This part closes the back of a robot elbow's strain wave reducer, keeps its grease in, and carries the input shaft's bearing and a brake, at up to 3,000 rpm. Measured from the back of the reducer's 79 mm flange, which has six 4.5 mm holes on a 71 mm circle, a 48 mm pilot stands out 4 mm, and a belt pulley on the shaft begins at 30.5 mm. The shaft is 10 mm thick and runs in a 10 × 19 × 5 bearing and a 10 × 17 × 3 lip seal; the brake, 48 mm across with three M3 screws on a 42 mm circle, holds 0.6 N m and needs 16 mm with its hub. A 1.5 mm O-ring cord is to seal the flange, and 120 are needed a year.

Reducer, seal, bearing and brake all share one axis, which makes this a turned part: 6061-T6, in two chuckings, then drilled and anodised.

The flange is 79 mm across and 7.5 mm thick, with the reducer's own six holes. A 52 mm boss rises to 14 mm, so brake and hub end at 30 mm, just short of the pulley.

From the reducer's side, a 48 mm recess, 4.2 mm deep, fits over the pilot without bottoming. Round its mouth a step to 52 mm, 1.15 mm deep, squeezes the 1.5 mm cord by 0.35 mm. Then come a 17 mm bore for the seal and a 15.5 mm lip, 1 mm thick, that parts it from the bearing. The bearing's seat is 0.01 mm under size for a press fit, and opens toward the brake.

The brake's M3 threads are 5.5 mm deep. Their drill stops 3.3 mm above the recess, so no grease leaks through them.

The part in CadQuery (millimetres):

```python
"""Elbow adapter."""

import cadquery as cq

THREAD_PITCH = {2: 0.4, 2.5: 0.45, 3: 0.5, 4: 0.7, 5: 0.8, 6: 1, 8: 1.25, 10: 1.5}
CLEARANCE = {2: 2.4, 2.5: 2.9, 3: 3.4, 4: 4.5, 5: 5.5, 6: 6.6, 8: 9, 10: 11}  # ISO 273, medium
PRESS = 0.01
LEAD = 0.5  # lead-in chamfer
CUP = {
    20: dict(flange=(93, 28, 38), circle=(82, 8, 5), body=72, nose=66, output=45, bore=14, bolts=(32, 8, 6), pilot=56, cup=51, grams=(735, 150, 95)),
    17: dict(flange=(79, 29, 37), circle=(71, 6, 4), body=63, nose=50, output=38, bore=10, bolts=(27, 6, 5), pilot=48, cup=43, grams=(500, 115, 65)),
    14: dict(flange=(70, 9, 15), circle=(62, 6, 3), body=54, length=26, output=40, bolts=(30, 6, 3), shaft=(6, 35.5), cup=36, grams=(270, 100, 40)),
    11: dict(flange=(59, 7, 12), width=27.6, ears=(24.5, 9), body=40, length=32, output=24, bolts=(15, 6, 2.5), cup=28, grams=(125, 45, 15)),
}
CUP_PILOT = 4
BRAKES = {20: (56, 50, 1.3, 170), 17: (48, 42, 0.6, 125)}  # by reducer size: diameter, bolt circle, N m, grams
BEARINGS = {"688": (8, 16, 5, 10.6), "6800": (10, 19, 5, 12.9), "6804": (20, 32, 7, 23.8), "6806": (30, 42, 7, 34)}  # bore, outside, width, inner ring
SHAFT_SEAL = (10, 17, 3)
O_RING_ROOM = (4, 1.15)
ADAPTER_FLANGE, ADAPTER_T = 7.5, 14


def contour(profile):
    """A turned section (diameter, z, chamfer) as (radius, z)."""
    points, out = [cq.Vector(p[0] / 2, p[1]) for p in profile], []
    for k, p in enumerate(profile):
        edge, here = p[2] if len(p) > 2 else 0, points[k]
        if edge:
            back, on = (points[k - 1] - here).normalized(), (points[(k + 1) % len(points)] - here).normalized()
            a, b = here + back * edge, here + on * edge
            out += [(a.x, a.y), (b.x, b.y)]
        else:
            out.append((here.x, here.y))
    return out


def turn(profile):
    """Revolves a section about z."""
    return cq.Workplane("XZ").polyline(contour(profile)).close().revolve(360, (0, 0), (0, 1))


ADAPTER_BEARING = ADAPTER_T - BEARINGS["6800"][2]
ADAPTER_SEAL = ADAPTER_BEARING - 1


def adapter_section(unit):
    """Closes a cup reducer, and carries the input shaft's seal and bearing and the brake; z = 0 lies on the reducer's flange."""
    pilot, outside, boss, bore = CUP[unit]["pilot"], CUP[unit]["flange"][0], BRAKES[unit][0], BEARINGS["6800"][1] - PRESS
    floor = CUP_PILOT + 0.2
    return [(pilot + O_RING_ROOM[0], 0), (outside, 0, LEAD), (outside, ADAPTER_FLANGE, LEAD), (boss + 4, ADAPTER_FLANGE), (boss + 4, ADAPTER_T, LEAD),
            (bore, ADAPTER_T, LEAD), (bore, ADAPTER_BEARING), (15.5, ADAPTER_BEARING), (15.5, ADAPTER_SEAL), (SHAFT_SEAL[1], ADAPTER_SEAL), (SHAFT_SEAL[1], floor, LEAD),
            (pilot, floor), (pilot, O_RING_ROOM[1], 0.3), (pilot + O_RING_ROOM[0], O_RING_ROOM[1])]


def tap(body, d, count, start, m, z, depth):
    """Blind threads down from z on a bolt circle; the tap drill goes two pitches deeper."""
    top = cq.Workplane("XY", origin=(0, 0, z))
    pitch = THREAD_PITCH[m]
    return (
        body.copyWorkplane(top).polarArray(d / 2, start, 360, count).circle(m / 2).cutBlind(-depth)
        .copyWorkplane(top).polarArray(d / 2, start, 360, count).circle((m - pitch) / 2).cutBlind(-depth - 2 * pitch)
    )


unit = 17
bolt_circle, bolt_count, bolt = CUP[unit]["circle"]

flange = (
    turn(adapter_section(unit))
    .copyWorkplane(cq.Workplane("XY"))
    .polarArray(bolt_circle / 2, 0, 360, bolt_count)
    .circle(CLEARANCE[bolt] / 2)
    .cutBlind(ADAPTER_FLANGE)
)
flange = tap(flange, BRAKES[unit][1], 3, 90, 3, ADAPTER_T, 5.5)

result = flange
```
